- Closes the bottom of a cylinder barrel and joins it to a cutter's jaw.
- Datum: centre of the jaw pin; heights towards the barrel.
- Jaw heel: radius 37 mm about the pin, 54 mm wide over its bush collars.
- Pin: 50 mm, stepped to 40 for the last 4.5 mm, with 94.8 mm between head and cap. Its head is 8 thick, with a flat 27 mm from the axis, and must not turn in the fork.
- Barrel: S355 tube, 152.4 x 120, welded on with its seam at 71.4 mm. A 127 mm spigot goes on 11.5 mm further, and tapers to 122 mm over its last 5 mm.
- Piston, 119.5 mm across, stops at 58.9 mm. Oil comes through the rod to the piston's middle, and must get under it.
- 25 MPa: 283 kN pushing, 205 kN pulling, at every stroke.
- 300 a year, outdoors among rubble.

A round base with two cheeks would waste most of a billet. At 300 a year a wax tool pays, so the fork is investment cast in weldable steel, and only seat, weld face and pin holes are machined.

The cheeks stand 55 mm apart, 0.5 mm clear of each collar, and measure 94 mm outside. Each is 19.5 mm thick with 13 mm round the pin, so the pull gives 205,000/(4 × 13 × 19.5) = 202 MPa. The plainest cast steels yield at 200 MPa, so the fork is to be cast in G20Mn5, quenched and tempered, which yields at 300 MPa. The bore is 50 mm and steps to 40 mm in the last 3.5 mm of one cheek. A ledge 27.5 mm from the axis catches the flat on the pin's head.

The base starts at 38 mm, 1 mm clear of the heel, and is 20 mm thick between the cheeks. It bends at every full stroke, so the barrel's seat ends in a 6.35 mm radius. A 6 mm lip lifts the weld's root away from that corner. The piston lands on a narrow ring round a dish 0.5 mm deep, which lets oil under it.

CAD program (FreeCAD, mm):

```python
"""Barrel fork."""

import math
import FreeCAD as App
import Part
from FreeCAD import Vector

UPPER_PIN = (178, 312)
LOWER_PIN = (236, 52)
PIN_D = 40
HEEL_LEVELS = (31.5, 30, 28.5, 27, 25.5, 24, 22.5)
HEEL_BUSH_BORE, HEEL_BUSH_COLLAR_T = 50, 4.5
FORK_IN, FORK_OUT, FORK_R = HEEL_LEVELS[-1] + HEEL_BUSH_COLLAR_T + 0.5, 47, 38
FORK_LIP = 3.5  # the lower pin is stepped down inside the front cheek, where the cap lies on this lip
FORK_BORE = [(HEEL_BUSH_BORE + 1, -FORK_OUT), (HEEL_BUSH_BORE, 0.5 - FORK_OUT), (HEEL_BUSH_BORE, FORK_OUT - FORK_LIP), (PIN_D, FORK_OUT - FORK_LIP), (PIN_D, FORK_OUT - 0.5), (PIN_D + 1, FORK_OUT)]
HEEL_PIN_FLAT, PIN_HEAD_T = 27, 8
LEDGE_AT = HEEL_PIN_FLAT + 0.5
STOP_W = 36
CYLINDER_L = math.dist(UPPER_PIN, LOWER_PIN)
STROKE = 80
RUN_OUT = 7
EYE_END = 45.5
GLAND_L = 40
PISTON_L = 34
GLAND_AT = EYE_END + 1 + RUN_OUT
PISTON_AT = GLAND_AT + GLAND_L + STROKE - RUN_OUT
BASE_D, BASE_UNDER, BASE_TOP, BASE_EDGE_R, BASE_BLEND = 160, 38, 65.4, 12, 10  # heights above the lower pin
BASE_FACE, BASE_DISH, BARREL_SPIGOT = CYLINDER_L - PISTON_AT - PISTON_L - RUN_OUT, (100, 0.5), (127, 11.5)
BASE_LIP = BASE_TOP + 6
SEAT_R = 6.35
WELD_ROOT_D = 128
SEAT_D, DISH_FLOOR = BARREL_SPIGOT[0] + 0.15, BASE_FACE - BASE_DISH[1]
SEAT_CENTRE = (SEAT_D / 2 - SEAT_R, DISH_FLOOR + SEAT_R)  # the radius runs as deep as the dish, and so clears the piston's edge


def rounded(corners):
    """The polygon through corners (x, z), each rounded by its third number if it has one."""
    points, ends = [Vector(c[0], 0, c[1]) for c in corners], []
    for k, p in enumerate(points):
        r = corners[k][2] if len(corners[k]) > 2 else 0
        a = (points[k - 1] - p).normalize()
        b = (points[(k + 1) % len(points)] - p).normalize()
        half = a.getAngle(b) / 2
        middle = p + (a + b).normalize() * (r / math.sin(half) - r)
        ends.append((p + a * (r / math.tan(half)), middle, p + b * (r / math.tan(half))))
    edges = []
    for k, (start, middle, end) in enumerate(ends):
        edges.append(Part.LineSegment(ends[k - 1][2], start).toShape())
        if len(corners[k]) > 2:
            edges.append(Part.Arc(start, middle, end).toShape())
    return Part.Face(Part.Wire(edges))


def fork_cheeks():
    """The block of both cheeks, round the lower pin and up into the base."""
    x, z = FORK_R + 1, BASE_UNDER + 2
    turn = math.atan2(z, x) - math.acos(FORK_R / math.hypot(x, z))
    u, w = FORK_R * math.cos(turn), FORK_R * math.sin(turn)
    right, left = Vector(u, -FORK_OUT, w), Vector(-u, -FORK_OUT, w)
    top_right, top_left = Vector(x, -FORK_OUT, z), Vector(-x, -FORK_OUT, z)
    outline = Part.Wire([
        Part.Arc(left, Vector(0, -FORK_OUT, -FORK_R), right).toShape(),
        Part.LineSegment(right, top_right).toShape(),
        Part.LineSegment(top_right, top_left).toShape(),
        Part.LineSegment(top_left, left).toShape(),
    ])
    cheeks = Part.Face(outline).extrude(Vector(0, 2 * FORK_OUT, 0))
    return cheeks.makeFillet(4, [e for e in cheeks.Edges if abs(e.CenterOfMass.y) > FORK_OUT - 0.1 and e.CenterOfMass.z < BASE_UNDER])


def at_stop_root(p):
    """Whether p lies where the lower pin's stop meets the cheek or the blend above it."""
    on_cheek = abs(p.y - FORK_OUT) < 0.01
    on_blend = abs(math.hypot(p.y - FORK_OUT - BASE_BLEND, p.z - BASE_UNDER + BASE_BLEND) - BASE_BLEND) < 0.01
    return abs(p.x) < STOP_W / 2 + 0.01 and p.z > LEDGE_AT - 0.01 and (on_cheek or on_blend)


def fork_casting():
    r, top = BASE_D / 2, BASE_TOP
    base = rounded([(0, BASE_UNDER), (r, BASE_UNDER, BASE_EDGE_R), (r, top - 5, 8), (r - 2.5, top), (WELD_ROOT_D / 2, BASE_LIP), (0, BASE_LIP)])
    base = base.revolve(Vector(0, 0, 0), Vector(0, 0, 1), 360)
    casting = fork_cheeks().fuse(base).removeSplitter()
    casting = casting.makeFillet(BASE_BLEND, [e for e in casting.Edges if abs(e.CenterOfMass.z - BASE_UNDER) < 0.01 and e.Length < 2 * FORK_OUT + 1])

    # the lower pin's stop
    stop_h = BASE_UNDER - LEDGE_AT + 1
    stop = Part.makeBox(STOP_W, 2 * PIN_HEAD_T, stop_h, Vector(-STOP_W / 2, FORK_OUT - PIN_HEAD_T, LEDGE_AT))
    stop = stop.makeFillet(3, [e for e in stop.Edges if abs(e.CenterOfMass.z - LEDGE_AT - stop_h / 2) < 0.01])
    casting = casting.fuse(stop).removeSplitter()
    casting = casting.makeFillet(0.6, [e for e in casting.Edges if all(at_stop_root(v.Point) for v in e.Vertexes)])

    slot = Part.makeBox(2 * r, 2 * FORK_IN, r + BASE_UNDER, Vector(-r, -FORK_IN, -r))
    slot = slot.makeFillet(1.5, [e for e in slot.Edges if abs(e.CenterOfMass.z - BASE_UNDER) < 0.01 and abs(e.CenterOfMass.y) > FORK_IN - 0.01])
    return casting.cut(slot).removeSplitter()


# the barrel's seat, the piston's stop, and a dish that lets the oil under the piston
seat_x, seat_z = SEAT_CENTRE
arc_start = Vector(seat_x - math.sqrt(SEAT_R**2 - (seat_z - BASE_FACE)**2), 0, BASE_FACE)
arc_end = Vector(SEAT_D / 2, 0, seat_z)
recess = Part.Wire([
    Part.makePolygon([
        arc_end,
        Vector(SEAT_D / 2, 0, BASE_LIP),
        Vector(0, 0, BASE_LIP),
        Vector(0, 0, DISH_FLOOR),
        Vector(BASE_DISH[0] / 2, 0, DISH_FLOOR),
        Vector(BASE_DISH[0] / 2, 0, BASE_FACE),
        arc_start,
    ]),
    Part.Arc(arc_start, Vector(seat_x, 0, DISH_FLOOR), arc_end).toShape(),
])
recess = Part.Face(recess).revolve(Vector(0, 0, 0), Vector(0, 0, 1), 360)

# the front cheek is on the -y side
bore = [Vector(0, FORK_OUT, 0)] + [Vector(d / 2, -y, 0) for d, y in FORK_BORE] + [Vector(0, -FORK_OUT, 0)]
bore = Part.Face(Part.makePolygon(bore + bore[:1])).revolve(Vector(0, 0, 0), Vector(0, 1, 0), 360)

fork = fork_casting().cut(recess).cut(bore).removeSplitter()

result = fork
Part.show(result)
```
